This shaft turns a belt's rotation into a platform's circular orbit of 1 mm radius. Heights are in mm from the upper face of the upper main bearing, up positive.

- Two main bearings, 8 mm bore: -5 to 0 and -11.7 to -6.7. Inner rings slide on by hand.
- A 25 N wave washer and a shim, 1.1 mm together, push up on the lower bearing and need a stop beneath.
- Pulley, 8 mm bore, from -28.6 to -14.1, with an M4 set screw at -18.1.
- Counterweight, 12 mm bore on the crank bearing's axis, 8 thick, resting at 1.4, with an M4 set screw at mid-thickness on the crank's side.
- Crank bearing, 8 mm bore, 5 wide, from 10.3 up, its axis 1 mm off the main one. An M5 screw and washer clamp its inner ring through a spacer, 10 mm across with a 5.3 mm bore.
- Up to 19 N turning load at the crank, as the other two cranks are softly mounted; 0.043 N m, 1,200 rpm, overnight runs.
- 2,000 a year.

The loads are small, so fits and throw decide the shape. I turn it from 303 stainless, which cuts freely and needs no plating that would upset the bearing fits.

The main journal is 7.99 mm, a sliding fit in the 8 mm bearings. A 10 mm step bears on the upper inner ring only, and a 15 mm collar above it carries the counterweight. A 7.6 mm groove takes a circlip under the shim, so the washer preloads both bearings.

Counterweight seat and crank pin share one axis, 1 mm off the journal, and are turned in the same off-centre set-up. The seat is 11.98 mm in diameter. The pin is 4.8 mm long, 0.2 mm shorter than its bearing, so the spacer clamps the ring before it meets the pin. The M5 thread runs 10 mm deep.

Two flats, 0.5 mm deep and both on the crank's side, give the set screws a seat and set the counterweight's angle.

CAD program (FreeCAD, mm):

```python
"""Drive shaft."""

import FreeCAD as App
import Part
from FreeCAD import Vector

SHEET = 2
FOOT_H = 10
LEG_L = 20
CHASSIS_T = 10
CHASSIS_Z = FOOT_H + SHEET + LEG_L
CHASSIS_TOP = CHASSIS_Z + CHASSIS_T
THROW = 1
BORE = 8
BEARING_W = 5
FLANGE_T = 1.1
SPOT = 0.5
GROOVE_D, GROOVE_W, CLIP_T = 7.6, 0.9, 0.8  # DIN 471 circlip
WAVE_H, SHIM_T = 0.6, 0.5  # a wave washer on a shim preloads each pair of bearings with 25 N
SLIP = 0.02
STEP_D = 10
STEP_H = 0.9
FLAT = 0.5
FLAT_W = 5
JOURNAL_D = BORE - 0.01  # g6: the load turns with the shaft, so the inner rings slide on dry
COLLAR_D, COLLAR_T, WEIGHT_Z = 15, 0.8, 1.4  # the counterweight lies on the shaft's collar
WEIGHT_BORE = 12
WEIGHT_T = 8
JOURNAL_L = CHASSIS_T - SPOT + 2 * FLANGE_T + WAVE_H + SHIM_T + CLIP_T - GROOVE_W
PIN_Z = WEIGHT_Z + WEIGHT_T + STEP_H
PIN_L = BEARING_W - 0.2
PIN_TAP = 10
SHAFT_Z = CHASSIS_TOP - SPOT + FLANGE_T
PULLEY_Z = 14
SET_Z = 10.5
TAIL_L = SHAFT_Z - JOURNAL_L - PULLEY_Z
BREAK = 0.5
FLATS = [(THROW + WEIGHT_BORE / 2 - FLAT, WEIGHT_Z + WEIGHT_T / 2), (BORE / 2 - FLAT, PULLEY_Z + SET_Z - SHAFT_Z)]  # from the axis, and along it


def ring(outside, bore, height):
    return Part.makeCylinder(outside / 2, height).cut(Part.makeCylinder(bore / 2, height))


bottom = -JOURNAL_L - TAIL_L
top = PIN_Z + PIN_L

shaft = Part.makeCylinder(JOURNAL_D / 2, JOURNAL_L + TAIL_L, Vector(0, 0, bottom))
shaft = shaft.multiFuse([
    Part.makeCylinder(STEP_D / 2, WEIGHT_Z),
    Part.makeCylinder(COLLAR_D / 2, COLLAR_T, Vector(0, 0, WEIGHT_Z - COLLAR_T)),
    Part.makeCylinder((WEIGHT_BORE - SLIP) / 2, WEIGHT_T, Vector(0, -THROW, WEIGHT_Z)),
    Part.makeCylinder(STEP_D / 2, STEP_H, Vector(0, -THROW, PIN_Z - STEP_H)),
    Part.makeCylinder(JOURNAL_D / 2, PIN_L, Vector(0, -THROW, PIN_Z)),
]).removeSplitter()
ends = [e for e in shaft.Edges if min(abs(e.CenterOfMass.z - bottom), abs(e.CenterOfMass.z - top)) < 1e-4]
shaft = shaft.makeChamfer(BREAK, ends)
shaft = shaft.cut(ring(BORE + 1, GROOVE_D, GROOVE_W).translated(Vector(0, 0, -JOURNAL_L - GROOVE_W)))
shaft = shaft.cut(Part.makeCylinder(2.5, PIN_TAP, Vector(0, -THROW, top - PIN_TAP)))
for y, z in FLATS:
    shaft = shaft.cut(Part.makeBox(WEIGHT_BORE, 2, FLAT_W, Vector(-WEIGHT_BORE / 2, -y - 2, z - FLAT_W / 2)))

result = shaft.removeSplitter()
Part.show(result)
```
